Each door of a robot's cabin has a small gearmotor lying on a plate, with its shaft pointing down into the plate. The bracket holds the motor above its gear.
- Datum: the shaft's axis, on the plate. x points from the motor's body toward the shaft and on.
- The motor's seat is 13 mm above the plate. It has M3 threads at x 9 and -24, y ±9.
- A 20 mm pinion turns under it, 2 to 9 mm above the plate.
- The pinion drives the door's toothed sector, of 19 mm tip radius, at the same height. The sector's axis is at x 19.7 and y 18.4, to one side or the other by hand, and its screw stands to 12.2 mm above the plate.
- The motor's can, 24.4 mm round, runs back from x -31 to -76, just above seat level.
- M3 threads in the plate: x -56, y ±19.
- When the clutch slips, the motor reacts with 2 N m.
- One form for left and right doors, 8,000 a year.

The bracket is a step: a foot on the plate, a riser at x -41, and a shelf whose top is at 13 mm. In 1.5 mm steel the shelf's underside is at 11.5, which leaves 2.5 mm over the pinion. The motor's screws hang under the shelf, and one of them is always over the sector: M3 button heads, 1.65 high, leave 0.85 mm there. Cap heads, 3 high, would strike it and must not be used. Steel keeps that thin shelf stiff under the motor's reaction.

The foot is 50 wide, because its screws at y ±19 lie outside the can, whose radius is 12.2. A driver reaches them from above with the motor in place. The 2 N m spread over 38 mm is 53 N a screw. Toward the shaft the shelf narrows to 27, and a 10 mm hole passes the shaft.

It is symmetrical about its length, so one form fits both hands. Laser cutting and two bends need no tool of its own, and zinc protects the cut edges.

The model, in CadQuery:

```python
"""Door motor bracket. Origin: on the plate, under the pinion."""

import cadquery as cq

CLEAR = {3: 3.4, 4: 4.5, 5: 5.5, 6: 6.6, 8: 9.0, 10: 11.0}
BRACKET_T, BRACKET_RISE = 1.5, 13
DOOR_MOTOR_HOLES = [(u, v) for u in (9, -24) for v in (-9, 9)]
BRACKET_FEET = [(-56, v) for v in (-19, 19)]

mid = BRACKET_T / 2
inner = 1.5
outer = inner + BRACKET_T
left, right = -41 - mid, -41 + mid  # faces of the upright web

# Bent sheet, seen from the side
sheet = (
    cq.Workplane("XZ")
    .moveTo(-66, 0)
    .lineTo(right - outer, 0)
    .tangentArcPoint((right, outer), relative=False)
    .lineTo(right, BRACKET_RISE - outer)
    .tangentArcPoint((right + inner, BRACKET_RISE - BRACKET_T), relative=False)
    .lineTo(13.5, BRACKET_RISE - BRACKET_T)
    .lineTo(13.5, BRACKET_RISE)
    .lineTo(left + outer, BRACKET_RISE)
    .tangentArcPoint((left, BRACKET_RISE - outer), relative=False)
    .lineTo(left, outer)
    .tangentArcPoint((left - inner, BRACKET_T), relative=False)
    .lineTo(-66, BRACKET_T)
    .close()
    .extrude(25, both=True)
)

# Outline, seen from above
plan = (
    cq.Workplane("XY", origin=(0, 0, -1))
    .polyline([(-66, -25), (-30, -25), (-5, -13.5), (13.5, -13.5), (13.5, 13.5), (-5, 13.5), (-30, 25), (-66, 25)])
    .close()
    .extrude(21)
    .edges("|Z")
    .fillet(4)
)

bracket = (
    sheet.intersect(plan)
    .copyWorkplane(cq.Workplane("XY", origin=(0, 0, BRACKET_RISE)))
    .pushPoints(DOOR_MOTOR_HOLES + BRACKET_FEET)
    .hole(CLEAR[3])
    .pushPoints([(0, 0)])
    .hole(10)
)

result = bracket
```
